The rod that works a pipette's tip ejector runs down inside the handle. Heights are from the handle's lower face.

- Button: pressed on at the top, in a blind 2.94 mm hole from 86 to 93.
- Return spring: 3.4 mm inside, round the rod from 26 to 86, 2 N at most.
- Guide: 3.2 mm hole in a deck from 23.5 to 26.
- Bought E-clip, DIN 6799 size 2.3, 0.6 thick: stops the rod against the deck's underside, and pushes the ejector arm, whose top is at 22.84.
- Arm's socket: 3.1 mm wide, from 15.8 to 22.8.
- Arm's latch: a 0.3 mm spring leaf that leans in from 1.55 mm off the axis at 12.5 to 0.9 mm at 4. Its eye, 2.7 wide, spans 1.4 to 4.2. It must snap on from below and then hold.

Stroke 9 mm, thumb push up to 30 N. 20,000 a year.

A 3 mm rod, 92 mm long, turned from 303 stainless, fits guide and socket with 0.1 mm or less a side. In the button it is 0.06 mm tight and knurled.

The thumb's push leaves the rod at the E-clip. The shoulder above the clip's 2.3 mm groove bears on about 2 mm², as the clip is open on one side, so 30 N makes 15 MPa. The groove lies at 22.9 to 23.55, which brings the clip up to the deck and just over the arm.

Near the lower end a neck of 1.8 mm ends in a square shoulder at height 4. The leaf's edge above the eye drops in behind it and can't slip off. The neck carries only the arm's return, 2 N at most, so it can be thin. Above it the rod widens slowly to full size at 12.5, at nearly the leaf's own slope.

The end, at height 1, is tapered down to 1.2 mm. It pushes the leaf aside when the arm is slid on.

CAD program (OpenSCAD, mm):

```openscad
// Pushrod.

$fn = 96;

ROD_D = 3;
DECK_Z = 23.5;
PUSHROD_END = 1;
PUSHROD_TOP = 93;
CLIP_T = 0.6;  // DIN 6799
CLIP_GROOVE = 2.3;
CATCH_Z = 4;
CATCH_R = 0.9;
CATCH_W = 1.5;
CATCH_TOP = 12.5;
CLIP_Z = DECK_Z - CLIP_T;

r = ROD_D / 2;
top = CLIP_Z + CLIP_T + 0.05;

// knurled in its button; the arm's latch hooks over its square shoulder
module rod() {
    rotate_extrude()
        difference() {
            polygon([
                [0, PUSHROD_END],
                [0.6, PUSHROD_END],
                [r, CATCH_Z - 0.8],
                [r, CATCH_Z],
                [CATCH_R, CATCH_Z],
                [CATCH_R, CATCH_Z + CATCH_W],
                [r, CATCH_TOP],
                [r, PUSHROD_TOP - 0.5],
                [r - 0.3, PUSHROD_TOP],
                [0, PUSHROD_TOP]
            ]);
            translate([CLIP_GROOVE / 2, CLIP_Z])
                square([2 - CLIP_GROOVE / 2, top - CLIP_Z]);
        }
}

rod();
```
